One half of a pool robot's scrubbing brush takes its drive from the front wheel beside it. Design the piece that links them. Distances in mm, outward from the chassis side.

- The wheel has an internal ring: 48 teeth, module 2, 20 degrees, profile shift 0.4, reaching inward to 16.6. Its axis is 36 from the brush's. The wheel's web stands at 40.
- The brush must turn four times per turn of the wheel.
- A plastic bush from 0.2 to 16 carries the piece. Its bore is 14.26 at the waist.
- The brush core begins at −1, with a hexagon socket 11 across flats and 15 deep. Behind its floor is a hole on the axis for a 2.9 x 9.5 screw.
- The inner ends of both brush halves run on one support in the middle of the robot. Its spigots reach 11 into the cores, and one screw from below holds it to the chassis. The side plate that holds the bush begins at 0, so a core can move outward by 1.
- 0.3 N m at 110 rpm, in gritty pool water.
- The brush must come off from outside with a screwdriver.
- 60,000 a year.

Four to one inside a 48-tooth ring means 12 teeth. At 36 mm centres they take the ring's shift of 0.4, which also keeps so small a gear from being undercut. The teeth run from 17 to 29, clear of bush and web. Their load is 0.3 / 0.012 = 25 N.

Gear, 14 mm journal and hexagon are one moulding. It is hollow and must stay stiff and true in water, so I choose PBT with 30 % glass.

The hexagon is 10.8 mm across flats, 0.2 mm under its socket, and 15 mm long. A bore down the middle keeps the walls even and leads a screwdriver to the screw, whose head sits on a 3 mm floor at the hexagon's end. That leaves 6.5 mm of screw in the core. With the wheel and the screw off, the gear draws out and frees the brush's outer end. The inner end stays on its spigot, since the core can move outward only 1 mm of the 11 mm it needs. So the other half's gear must come out the same way, and the support's screw from below; both halves then drop out with the support. A screwdriver is still the only tool.

The part in FreeCAD (millimetres):

```python
"""Brush gear."""

import math
import FreeCAD as App
import Part
from FreeCAD import Vector

SMALL_CLEAR = 3.4
MODULE = 2
PINION_TEETH = 12
SHIFT = 0.4
BACKLASH = 0.3
GEAR_IN, GEAR_OUT = 17, 29
JOURNAL = 14
HEX_AF = 11
HEX_LONG = 15


def half_section(profile):
    """A face through (r, z), to be revolved about z."""
    points = [Vector(r, 0, z) for r, z in profile]
    return Part.Face(Part.makePolygon(points + points[:1]))


def gear_outline(teeth, inner, outer, thicker, z):
    """Involute teeth between two radii, `thicker` wider than standard on the pitch circle."""
    pitch, pressure = MODULE * teeth / 2, math.radians(20)
    base = pitch * math.cos(pressure)

    def half(r):
        angle = math.acos(min(base / r, 1))
        return (math.pi * MODULE / 2 + 2 * SHIFT * MODULE * math.tan(pressure) + thicker) / (2 * pitch) + math.tan(pressure) - pressure - math.tan(angle) + angle

    start, edges = max(inner, base + 0.1), []
    middle = (start + outer) / 2

    def spot(r, s, k):
        a = 2 * math.pi * k / teeth + s * half(max(r, start))
        return Vector(r * math.cos(a), r * math.sin(a), z)

    for k in range(teeth):
        if start > inner:
            edges.append(Part.makeLine(spot(inner, -1, k), spot(start, -1, k)))
        edges.append(Part.Arc(spot(start, -1, k), spot(middle, -1, k), spot(outer, -1, k)).toShape())
        edges.append(Part.makeLine(spot(outer, -1, k), spot(outer, 1, k)))
        edges.append(Part.Arc(spot(outer, 1, k), spot(middle, 1, k), spot(start, 1, k)).toShape())
        if start > inner:
            edges.append(Part.makeLine(spot(start, 1, k), spot(inner, 1, k)))
        edges.append(Part.makeLine(spot(inner, 1, k), spot(inner, -1, k + 1)))
    return Part.Wire(edges)


def pinion_teeth():
    root, tip, d = 10.3, 14.5, 0.01 * (GEAR_OUT - GEAR_IN)
    return Part.makeLoft([gear_outline(PINION_TEETH, root, tip, -BACKLASH / 2, GEAR_IN), gear_outline(PINION_TEETH, root - d, tip - d, -BACKLASH / 2 - 2 * d, GEAR_OUT)], True, True)


def hexagon(af, z):
    points = [Vector(af / math.sqrt(3) * math.cos(k * math.pi / 3), af / math.sqrt(3) * math.sin(k * math.pi / 3), z) for k in range(6)]
    return Part.makePolygon(points + points[:1])


def make_brush_gear():
    origin, axis = Vector(0, 0, 0), Vector(0, 0, 1)
    journal = half_section([(0, -1), (JOURNAL / 2 - 0.5, -1), (JOURNAL / 2 - 0.17, -0.5), (JOURNAL / 2, GEAR_IN), (0, GEAR_IN)]).revolve(origin, axis, 360)
    af = HEX_AF - 0.2
    drive = Part.makeLoft([hexagon(af, -1), hexagon(af - 2 * 0.009 * HEX_LONG, -1 - HEX_LONG)], True, True)
    bore = half_section([(0, -17), (SMALL_CLEAR / 2, -17), (SMALL_CLEAR / 2, 2 - HEX_LONG), (3.2, 2 - HEX_LONG), (3.4, 0), (4.4, 1), (4.6, GEAR_IN + 2.5), (7.6, GEAR_IN + 2.5), (7.8, GEAR_OUT + 1), (0, GEAR_OUT + 1)]).revolve(origin, axis, 360)
    return pinion_teeth().fuse(journal).fuse(drive).cut(bore)


result = make_brush_gear()
Part.show(result)
```
